Acid, rinse water or nitrogen at up to 7 bar flows through this housing from one 1/2 in tube (bore 9.5 mm) to another, past a poppet that shuts it off. Heights are from the mounting board: the housing stands on a base at 10 mm; two G3/8 fittings with 10 mm threads face each other on an axis at 30; the poppet's flat face, 13 mm wide, comes down to 42 with up to 500 N and lifts 2.5; a barrel rests with its 50 mm shoulder at 62 and enters 5.8 mm with a 39.8 mm spigot that carries an O-ring; and four M5 tie screws pass through on a 46 mm square. No metal may touch the liquid, which may be hydrofluoric or hydrochloric acid or peroxide at 5 to 40 °C, and 420 housings are needed a year.

PTFE stands all three chemicals. It can't be injection-moulded, so I mill the housing from a block, 60 x 56 x 52 mm.

The inlet runs to the middle and turns up through a 10 mm bore to the seat. At 2.5 mm lift the gap round the poppet is π x 10 x 2.5 = 78.5 mm², the same as the bore, so the valve doesn't throttle. The liquid spreads into a 30 mm chamber and leaves through a curved slot, 7 mm wide, that drops to the outlet. The slot's 106 mm² is more than the bore's.

The seat is a 14 mm boss, 2 mm above the chamber floor. The poppet touches it between 10 and 13 mm diameter: 500 / 54 mm² = 9.3 MPa. PTFE may flow slowly under that, which is to be tested.

The top is bored to 40 mm for the barrel, with a 1 mm chamfer that eases the O-ring in.

The model, in CadQuery:

```python
"""Valve body."""

import math
import cadquery as cq

PORT_H = 30
G38 = (16.662, 1.337)  # ISO 228
PIPE_TAP_DRILL, PORT_L = 15, 13
RUN_OUT = 2  # pitches of drilled hole under a thread
POINT = 0.3  # a drill's point over its diameter
CLEAR = 5.5
LENGTH, SIDE = 60, 56
BORE = 10
FLOOR, SEAT, SEAT_D = 40, 42, 14
CHAMBER, TOP = 30, 62
WAY = (7, 50, 29)
RIM = 40
TIE_PITCH = 46
BASE_T = 10
RIM_T = 6
RIM_LEAD_IN = 1

half = LENGTH / 2
gutter_r = (SEAT_D + CHAMBER) / 4


def polar(r, angle):
    a = math.radians(angle)
    return r * math.cos(a), r * math.sin(a)


def outlet_way():
    """The slot from the gutter round the seat down to the outlet."""
    w, arc, bottom = WAY
    inner, outer, end = gutter_r - w / 2, gutter_r + w / 2, arc / 2
    x, y = polar(gutter_r, end)
    dx, dy = polar(w / 2, end + 90)
    tip = (x + dx, y + dy)
    return (
        cq.Workplane("XY", origin=(0, 0, bottom))
        .moveTo(*polar(outer, -end))
        .threePointArc((outer, 0), polar(outer, end))
        .threePointArc(tip, polar(inner, end))
        .threePointArc((inner, 0), polar(inner, -end))
        .threePointArc((tip[0], -tip[1]), polar(outer, -end))
        .close()
        .extrude(FLOOR - bottom)
    )


def port():
    """The inlet's threaded port, with its run-out and the drill's point."""
    thread_end = -half + PORT_L
    drill_end = thread_end + math.ceil(RUN_OUT * G38[1])
    return (
        cq.Workplane("XZ", origin=(0, 0, PORT_H))
        .polyline([
            (-half, 0),
            (-half, G38[0] / 2),
            (thread_end, G38[0] / 2),
            (thread_end, PIPE_TAP_DRILL / 2),
            (drill_end, PIPE_TAP_DRILL / 2),
            (drill_end + POINT * PIPE_TAP_DRILL, 0),
        ])
        .close()
        .revolve(360, (0, 0, 0), (1, 0, 0))
    )


# block with the rim's recess
body = (
    cq.Workplane("XY", origin=(0, 0, BASE_T))
    .rect(LENGTH, SIDE)
    .extrude(TOP - BASE_T)
    .cut(cq.Workplane("XY", origin=(0, 0, TOP - RIM_T)).circle(RIM / 2).extrude(RIM_T))
)
body = body.faces(">Z").edges("%CIRCLE").chamfer(RIM_LEAD_IN)

# chamber, seat and outlet way
body = (
    body.cut(cq.Workplane("XY", origin=(0, 0, FLOOR)).circle(CHAMBER / 2).extrude(TOP - FLOOR))
    .union(cq.Workplane("XY", origin=(0, 0, FLOOR)).circle(SEAT_D / 2).extrude(SEAT - FLOOR))
    .cut(outlet_way())
)

# seat bore and tie holes
seat_bore = cq.Workplane("XY", origin=(0, 0, SEAT)).circle(BORE / 2).extrude(-(SEAT - PORT_H + BORE / 2))
tie_holes = (
    cq.Workplane("XY", origin=(0, 0, BASE_T))
    .rarray(TIE_PITCH, TIE_PITCH, 2, 2)
    .circle(CLEAR / 2)
    .extrude(TOP - BASE_T)
)
body = body.cut(seat_bore).cut(tie_holes)

# inlet and outlet
inlet_bore = cq.Workplane("YZ", origin=(-half, 0, PORT_H)).circle((BORE - 0.5) / 2).extrude(half)
outlet_bore = cq.Workplane("YZ", origin=(gutter_r, 0, PORT_H)).circle(BORE / 2).extrude(half - gutter_r)
body = body.cut(port()).cut(inlet_bore).cut(port().mirror("YZ")).cut(outlet_bore)

result = body
```
